This pivot hangs the opening spring's strut on the swinging arm of a breaker's output shaft. The arm is 9 mm thick with a 6 mm hole; the strut, 3 mm thick with a 7 mm hole, lies against one face of it, and a frame plate passes 5 mm from the other. The strut pulls across the pivot with up to 245 N and turns about 36° against the arm in each of 20,000 greased strokes; it is joined to the arm inside the finished frame, from the strut's side, and 1,500 pivots are needed a year.

Since the strut is joined to the arm late and from one side, the pin carries its own head there and needs only a clip at the back. It is turned and grooved from 42CrMo4 bar, and blackened.

- The journal is 6.95 mm across and 3.4 mm long, so the 3 mm strut turns freely with 0.4 mm of side play. A head 10 mm across and 1 mm thick keeps it on.
- The seat is 5.98 mm, 0.02 mm under the arm's hole, so the pin goes in by hand. A seat 0.03 mm over the hole would keep the pin still, but that is a heavy press fit: with 200 MPa or more in the hole and a friction of 0.1, it takes at least 0.1 × 200 × π × 6 × 9 = 3.4 kN to push in, too much for an arm inside the finished frame. The step between seat and journal stops the pin at its depth. Step and clip hold it lengthwise, and if it turns a little in the greased hole, that does no harm.
- A retaining clip sits in a 5 mm groove just behind the arm. The pin ends 2 mm past the arm, 3 mm short of the frame plate.
- The pull acts 1.7 mm from the arm, so the seat bears 245 × 1.7/21.0 mm³ = 20 MPa in bending.

The part in build123d (millimetres):

```python
"""Strut pin."""

import math
from build123d import *

RUN = 0.05
SLIP = 0.02
END_PLAY = 0.2
EDGE = 0.4
FINE_EDGE = 0.3
DOG_X = (16, 25)
STRUT = 3
STRUT_PIN = 6


def outline(*corners):
    """A face through corners (x, y) or (x, y, radius)."""
    ends = []
    for k, corner in enumerate(corners):
        here = Vector(*corner[:2])
        a, b = ((Vector(*corners[j % len(corners)][:2]) - here).normalized() for j in (k - 1, k + 1))
        if len(corner) == 2:
            ends.append([here])
        else:
            half, r = math.radians(a.get_angle(b)) / 2, corner[2]
            ends.append([here + a * (r / math.tan(half)), here + (a + b).normalized() * (r / math.sin(half) - r), here + b * (r / math.tan(half))])
    with BuildSketch(mode=Mode.PRIVATE) as sketch:
        with BuildLine():
            for before, end in zip(ends[-1:] + ends, ends):
                if (before[-1] - end[0]).length > 1e-6:
                    Line(before[-1], end[0])
                if len(end) == 3:
                    ThreePointArc(*end)
        make_face()
    return sketch.sketch


def spin(*corners, mode=Mode.ADD):
    revolve(Plane.XZ * outline(*corners), Axis.Z, mode=mode)


def turn(start, *steps, hole=0, edge=EDGE):
    """A round body from start through steps (diameter, end), with its ends and shoulders chamfered."""
    corners, z, sizes = [], start, [0, *[d for d, _ in steps], 0]
    for (d, end), before, after in zip(steps, sizes, sizes[2:]):
        corners += [(d / 2 - edge, z), (d / 2, z + edge)] if d - before > 4 * edge > 0 else [(d / 2, z)]
        corners += [(d / 2, end - edge), (d / 2 - edge, end)] if d - after > 4 * edge > 0 else [(d / 2, end)]
        z = end
    spin((hole / 2, start), *corners, (hole / 2, z))


def groove(d, wide, start, way=1):
    end = start + way * wide
    spin((d / 2, start), (d / 2 + 4, start), (d / 2 + 4, end), (d / 2, end), mode=Mode.SUBTRACT)


E_CLIP = {5: (11, 0.7), 6: (12, 0.7), 9: (18.5, 1.1)}  # DIN 6799, by groove: outside, thickness


def make_stud(d, journal, seat):
    """A headed pin: its seat slides in below z = 0, and a roller or link turns above it."""
    with BuildPart() as stud:
        turn(-seat, (d - SLIP, 0), (d + 1 - RUN, journal), (d + 4, journal + 1), edge=FINE_EDGE)
    return stud.part


seat = DOG_X[1] - DOG_X[0]
with BuildPart() as pin:
    add(make_stud(STRUT_PIN, STRUT + 2 * END_PLAY, seat + 2))
    groove(5, E_CLIP[5][1] + 0.05, -seat, -1)

result = pin.part
```
